Link from shoulder to elbow of a hand-guided arm, 300 a year, used indoors. Datum: the shoulder axis (along y) at mid-width; folded, the link points to -x, z up, mm.

At the shoulder, two Ø20 discs face outward at y ±23.5, each with eight M2 threads on Ø16. Their centre screw heads, Ø6.9, stand out up to 1.95. One disc drives. The other idles and floats 0.3 each way along y: pushed in, it gives the fork play to slide on, and its screws then draw it out to the cheek. The link must slide on over them and swing 180°.

The elbow drive has its axis at x -121.6, z 2. It fills x -132 to -92, y ±20, z -8 to 12. Both y faces take 2 mm screws at x -101.6, z -5 and 9, and at x -94.6, z 2.

The forearm's fork turns about the elbow with its inner faces at y ±23.5. Folded, the forearm's underside lies at z 13.5, and the wrist comes down at x 0 to 10, z 12.7. Holding takes 1.4 N m at the shoulder, stall 4.4.

Only one disc drives, so one cheek takes the whole torque. At 4 x 25 mm it sees 4,400 / (4 x 25² / 6) = 10.6 MPa at stall, and at most about 14 across the screw holes, which PETG carries. I print it on its underside, so that the layers run from fork to socket.

Each cheek has five screws on the side toward the link. On the other side a ramp and a groove 10 mm wide and 2.2 mm deep let the fork slide over the screw heads. A raised arc then stops on each disc's rim and centres the link.

The body narrows to 19 mm at the waist and has a three-cornered window ahead of the elbow drive. At 25 mm deep there is no height for a roof over that drive, so its socket is open above, with a 4.3 mm floor.

The socket's end is 44.6 mm wide, and its screw heads reach y 23.3, inside the forearm's fork at 23.5. A squared corner above the shoulder takes the folded wrist.

The model, in FreeCAD:

```python
"""Upper arm."""

import math

import FreeCAD as App
import Part
from FreeCAD import Vector

UPPER_LENGTH, UPPER_OFFSET = 121.62, 2
SERVO_L = 40
SERVO_W = 20
SERVO_H = 40
NOSE = 10.4  # output axis to the near end
TAIL = SERVO_L - NOSE
HORN_Z = 43.5
MOUNTS = [(-20, -7), (-20, 7), (-27, 0)]  # the three mounting screws of a face
CLEAR = 2.3
HORN_D = 20
HORN_PCD = 16
IDLER_Z = -3.5
FIT, SIDE_FIT = 0.1, 0.15  # play at each face, and at each side, of a servo
LINK_R, EDGE_R, LEAD_IN = 12.5, 2, 0.5
FORK_IN, FORK_OUT = (HORN_Z - IDLER_Z) / 2, 27.5
HEAD_BORE, HORN_HOLE, HORN_FLOOR = 4.4, 2.4, 1.6  # counterbore and hole (ISO 273 medium) of an M2 screw, and what is left under its head
CUP_ARC, CUP_W, CUP_H = 70, 2, 1  # inside each cheek of a fork: stops it on the rim of horn or idler, and centres it
CHEEK_FLOOR = 1.6  # from a servo's face to the heads of its mounting screws
SLIDE_W, SLIDE_DEPTH = 10, 2.2  # groove that passes the horn's centre screw
UPPER_END, UPPER_CHEEK = -106.3, 22.3
UPPER_PLAN = [(UPPER_END - 5, UPPER_CHEEK), (-95, UPPER_CHEEK), (-89.5, 24.3), (-82.5, 24.3), (-57.5, 9.5), (-48.5, 9.5), (-39, FORK_OUT), (15, FORK_OUT)]
UPPER_GAP = [(-43, 7), (-34, FORK_IN), (20, FORK_IN)]
UPPER_WINDOW = [(-88, 19.5), (-59, 0)]
UPPER_LUG = 10
LUG_R = 2.2

Y_AXIS = Vector(0, 1, 0)


def on_circle(angles, radius=HORN_PCD / 2):
    return [(radius * math.cos(math.radians(a)), radius * math.sin(math.radians(a))) for a in angles]


def both_sides(half):
    """A closed outline from its half at +y."""
    return [(x, y) for x, y in half] + [(x, -y) for x, y in reversed(half) if y]


def polygon(points):
    return Part.makePolygon(points + points[:1])


def outline(points, radius):
    """A polygon, its corners rounded."""
    points = [Vector(x, y, 0) for x, y in points]
    corners = []
    for i, p in enumerate(points):
        u = (points[i - 1] - p).normalize()
        v = (points[(i + 1) % len(points)] - p).normalize()
        half = u.getAngle(v) / 2
        reach = radius / math.tan(half)
        middle = p + (u + v).normalize() * (radius / math.sin(half) - radius)
        corners.append((p + u * reach, middle, p + v * reach))
    edges = []
    for i, corner in enumerate(corners):
        edges.append(Part.Arc(*corner).toShape())
        edges.append(Part.LineSegment(corner[2], corners[(i + 1) % len(corners)][0]).toShape())
    return Part.Face(Part.Wire(edges))


def extrude_both(face, vector):
    """Extrudes a face by the vector to each side."""
    return face.translated(vector * -1).extrude(vector * 2)


def side_profile():
    """The link seen along y, with the lug on its nose."""
    # the hollow corner between nose and lug
    hollow = Vector(UPPER_LUG + LUG_R, 0, math.sqrt((LINK_R + LUG_R) ** 2 - (UPPER_LUG + LUG_R) ** 2))
    half = math.atan2(hollow.z, hollow.x) / 2
    nose_end = hollow * (LINK_R / (LINK_R + LUG_R))
    hollow_mid = hollow - Vector(LUG_R * math.cos(half), 0, LUG_R * math.sin(half))
    lug_low = Vector(UPPER_LUG, 0, hollow.z)
    # the outer corner of the lug
    lug_high = Vector(UPPER_LUG, 0, LINK_R - LUG_R)
    inset = LUG_R * (1 - math.sqrt(0.5))
    lug_mid = Vector(UPPER_LUG - inset, 0, LINK_R - inset)
    lug_top = Vector(UPPER_LUG - LUG_R, 0, LINK_R)

    bottom = Vector(0, 0, -LINK_R)
    end_low, end_high = Vector(UPPER_END, 0, -LINK_R), Vector(UPPER_END, 0, LINK_R)
    curves = [
        Part.LineSegment(end_low, bottom),
        Part.Arc(bottom, Vector(LINK_R, 0, 0), nose_end),
        Part.Arc(nose_end, hollow_mid, lug_low),
        Part.LineSegment(lug_low, lug_high),
        Part.Arc(lug_high, lug_mid, lug_top),  # the folded wrist rests on this corner
        Part.LineSegment(lug_top, end_high),
        Part.LineSegment(end_high, end_low),
    ]
    return Part.Face(Part.Wire([c.toShape() for c in curves]))


UPPER_HOLES = range(90, 271, 45)


def screw_holes(link, seat, points, below, above=8, hole=HORN_HOLE):
    """Drills both cheeks at places in x and z; the screw heads sit at y = -seat and seat."""
    for side in (-1, 1):
        out = Vector(0, side, 0)
        for x, z in points:
            link = link.cut(Part.makeCylinder(hole / 2, below, Vector(x, side * (seat - below), z), out))
            link = link.cut(Part.makeCylinder(HEAD_BORE / 2, above, Vector(x, side * seat, z), out))
    return link


def servo_socket(link):
    """The pocket for the elbow servo and the holes of its mounting screws."""
    low = UPPER_OFFSET - SERVO_W / 2 - SIDE_FIT
    high = UPPER_OFFSET + SERVO_W
    pocket = Part.makeBox(
        SERVO_L + 2 * FIT, SERVO_H + 2 * FIT, high - low,
        Vector(-UPPER_LENGTH - NOSE - FIT, -SERVO_H / 2 - FIT, low))
    link = link.cut(pocket)
    places = [(-UPPER_LENGTH - x, UPPER_OFFSET - y) for x, y in MOUNTS]
    return screw_holes(link, SERVO_H / 2 + CHEEK_FLOOR, places, CHEEK_FLOOR, hole=CLEAR)


def lead_in(link, z, width, height):
    """Chamfers the mouth of the pocket at the link's end."""
    wires = []
    for x, grow in ((UPPER_END + LEAD_IN, 0), (UPPER_END, LEAD_IN)):
        w, h = width / 2 + grow, height / 2 + grow
        wires.append(polygon([Vector(x, -w, z - h), Vector(x, w, z - h), Vector(x, w, z + h), Vector(x, -w, z + h)]))
    return link.cut(Part.makeLoft(wires, True, False))


def fork(link, angles):
    """Five screw holes and a cup in each cheek; opposite them a ramp that leads the servo in, and the groove that passes its centre screws."""
    rim = HORN_D / 2 + FIT
    cups = []
    for side in (-1, 1):
        cup = [(rim, side * FORK_IN), (rim, side * (FORK_IN - CUP_H)), (rim + CUP_W / 2, side * (FORK_IN - CUP_H)), (rim + CUP_W, side * FORK_IN)]
        face = Part.Face(polygon([Vector(-x, y, 0) for x, y in cup]))
        face = face.rotated(Vector(0, 0, 0), Y_AXIS, -CUP_ARC / 2)
        cups.append(face.revolve(Vector(0, 0, 0), Y_AXIS, CUP_ARC))
    link = link.multiFuse(cups).removeSplitter()

    link = screw_holes(link, FORK_IN + HORN_FLOOR, on_circle(angles), HORN_FLOOR)

    ramp = both_sides([(rim, FORK_IN), (LINK_R + LEAD_IN, FORK_IN + 3 * LEAD_IN)])
    ramp = Part.Face(polygon([Vector(x, y, 0) for x, y in ramp]))
    link = link.cut(extrude_both(ramp, Vector(0, 0, LINK_R)))

    r, far = SLIDE_W / 2, 2 * LINK_R
    groove = Part.Face(Part.Wire([
        Part.Arc(Vector(0, 0, r), Vector(-r, 0, 0), Vector(0, 0, -r)).toShape(),
        Part.LineSegment(Vector(0, 0, -r), Vector(far, 0, -r)).toShape(),
        Part.LineSegment(Vector(far, 0, -r), Vector(far, 0, r)).toShape(),
        Part.LineSegment(Vector(far, 0, r), Vector(0, 0, r)).toShape(),
    ]))
    return link.cut(extrude_both(groove, Vector(0, FORK_IN + SLIDE_DEPTH, 0)))


def round_flanks(link, radius):
    """Rounds the edges between a link's two flanks and the faces that run across it."""
    rims = []
    for e in link.Edges:
        box = e.BoundBox
        full_height = box.ZLength > 2 * LINK_R - 1  # upright edges within the flanks and at the end
        along_y = box.XLength < 0.01 and box.ZLength < 0.01
        if not full_height and not along_y:
            rims.append(e)
    return link.makeFillet(radius, rims)


through = Vector(0, 0, LINK_R + 1)

arm = extrude_both(side_profile(), Vector(0, FORK_OUT + 1, 0))
arm = arm.common(extrude_both(outline(both_sides(UPPER_PLAN), 2.4), through)).removeSplitter()
arm = round_flanks(arm, EDGE_R)
arm = arm.cut(extrude_both(outline(both_sides(UPPER_GAP), 3), through))
arm = arm.cut(extrude_both(outline(both_sides(UPPER_WINDOW), 4), through))
arm = servo_socket(arm)
arm = lead_in(arm, UPPER_OFFSET + SERVO_W / 2, SERVO_H + 2 * FIT, 2 * SERVO_W + 2 * SIDE_FIT)
arm = fork(arm, UPPER_HOLES)

result = arm.removeSplitter()
Part.show(result)
```
